A screwdriving spindle has a round housing, 45 mm across and 346 mm long, and this piece covers the wiring and a small circuit board along one side of it. From the housing's rear end and its axis, the housing has M3 threads at 26 and 314 mm, a lead comes out at 272 mm, and the 56 × 24 × 1.6 mm board is centred there, held by two 2.9 mm tapping screws 46 mm apart, with 18 mm free between it and the housing for its plugs; a 3 mm cable runs from the board to the rear end and out there, through a 12 mm hole, 32 mm from the axis, in the floor of a cap that lies against that end. A mounting plate begins at 346 mm, workshop knocks are the only load, and 400 pieces are needed a year.

With 400 a year and bosses inside, moulding pays, provided that the tool stays simple. So everything draws one way, straight off the housing: the walls and bosses have 1 degree of draft, and the cable's way out is a notch in the rim, which needs no slide.

The shell is 36 mm wide at its rim and 345 mm long, and ends 1 mm before the mounting plate. It stands 45 mm from the axis over the cable, and rises to 60 mm over the board. The board hangs from two bosses at 46 mm, which leaves 22 mm between it and the housing.

Walls are 2.5 mm. The ends are rounded 4 mm outside and 1.5 mm inside, so the wall stays even round the corner. Two sunk seats take long M3 screws down to the housing.

PC-ABS stands knocks from tools better than plain ABS.

CAD program (CadQuery, mm):

```python
"""Spindle cover. z runs along the housing's axis towards the mounting plate, with the housing's rear end at z = -360; the cover lies on the +Y side."""

import math
import cadquery as cq

CLEAR = {3: 3.4, 4: 4.5, 5: 5.5, 6: 6.6, 8: 9, 10: 11, 12: 13.5, 16: 17.5, 20: 22, 24: 25}
SPINDLE_PLATE = (352, 236, 14, 20)
HOUSING_DIAMETER = 45
HOUSING_TOP = -360
SHELL_SCREWS = (-334, -46)
SENSOR_BOARD_AT = -88
SENSOR_BOARD_SCREWS = [(-23, 0), (23, 0)]

HOUSING_FOOT = -SPINDLE_PLATE[2]
SHELL_WALL = 2.5
SHELL_RIM = 15
SHELL_SEAT = 39.4
SENSOR_BOARD_SEAT = 46
MOULD_DRAFT = 1
SHELL_END_ROUND = 4  # outside; one wall less inside


def drafted_block(width, z0, z1, top, taper):
    """A block that narrows from the shell's rim up to y = top."""
    height = top - SHELL_RIM
    narrowing = 2 * height * math.tan(math.radians(taper))
    return (
        cq.Workplane(cq.Plane(origin=(0, SHELL_RIM, (z0 + z1) / 2), xDir=(1, 0, 0), normal=(0, 1, 0)))
        .rect(width, z1 - z0)
        .workplane(offset=height)
        .rect(width - narrowing, z1 - z0 - narrowing)
        .loft()
    )


def drafted_pin(diameter, y0, y1, z):
    """A boss or core pin that narrows from y0 to y1."""
    end_radius = diameter / 2 - math.tan(math.radians(MOULD_DRAFT)) * abs(y1 - y0)
    return (
        cq.Workplane("XY", origin=(0, 0, z))
        .polyline([(0, y0), (diameter / 2, y0), (end_radius, y1), (0, y1)])
        .close()
        .revolve(360, (0, 0), (0, 1))
    )


def spindle_shell(inset):
    ridge = [(49 - inset, HOUSING_TOP - 1), (49 - inset, -325), (45 - inset, -318), (45 - inset, -150), (60 - inset, -122), (60 - inset, -60)]
    profile = (
        cq.Workplane("YZ", origin=(-20, 0, 0))
        .polyline([(0, HOUSING_TOP - 1), *ridge, (50 - inset, HOUSING_FOOT), (0, HOUSING_FOOT)])
        .close()
        .extrude(40)
    )
    shell = drafted_block(36 - 2 * inset, HOUSING_TOP + inset, HOUSING_FOOT - 1 - inset, 62, MOULD_DRAFT).intersect(profile)
    shell = shell.edges().filter(lambda e: e.Center().y > 40 and abs(e.Center().x) > 10).fillet(7 - inset)
    ends = shell.faces("<Z").edges().vals() + shell.faces(">Z").edges().vals()
    return shell.newObject([e for e in ends if e.Center().y > SHELL_RIM + 1]).fillet(SHELL_END_ROUND - inset)


def spindle_cover_room():
    room = spindle_shell(SHELL_WALL)
    for z in SHELL_SCREWS:
        room = (
            room.cut(drafted_pin(11.5, 60, SHELL_SEAT - SHELL_WALL, z))
            .cut(drafted_pin(8, SHELL_SEAT, SHELL_RIM, z))
            .union(drafted_pin(CLEAR[3] + 0.8, 18, SHELL_SEAT, z))
        )
    for z, _ in SENSOR_BOARD_SCREWS:
        room = (
            room.cut(drafted_pin(7, 60, SENSOR_BOARD_SEAT, SENSOR_BOARD_AT + z))
            .union(drafted_pin(2.5, SENSOR_BOARD_SEAT - 1, 56, SENSOR_BOARD_AT + z))
        )
    housing = cq.Workplane("XY", origin=(0, 0, HOUSING_TOP - 5)).circle(HOUSING_DIAMETER / 2).extrude(5 - HOUSING_TOP)
    wire_way = drafted_block(18, HOUSING_TOP - 5, HOUSING_TOP + 6, 40, 3)
    return room.union(housing).union(wire_way)  # the wire's way to the cap


def spindle_cover_skin():
    skin = spindle_shell(0)
    for z in SHELL_SCREWS:
        skin = skin.cut(drafted_pin(7.2, 62, SHELL_SEAT, z))
    return skin


result = spindle_cover_skin().cut(spindle_cover_room())
```
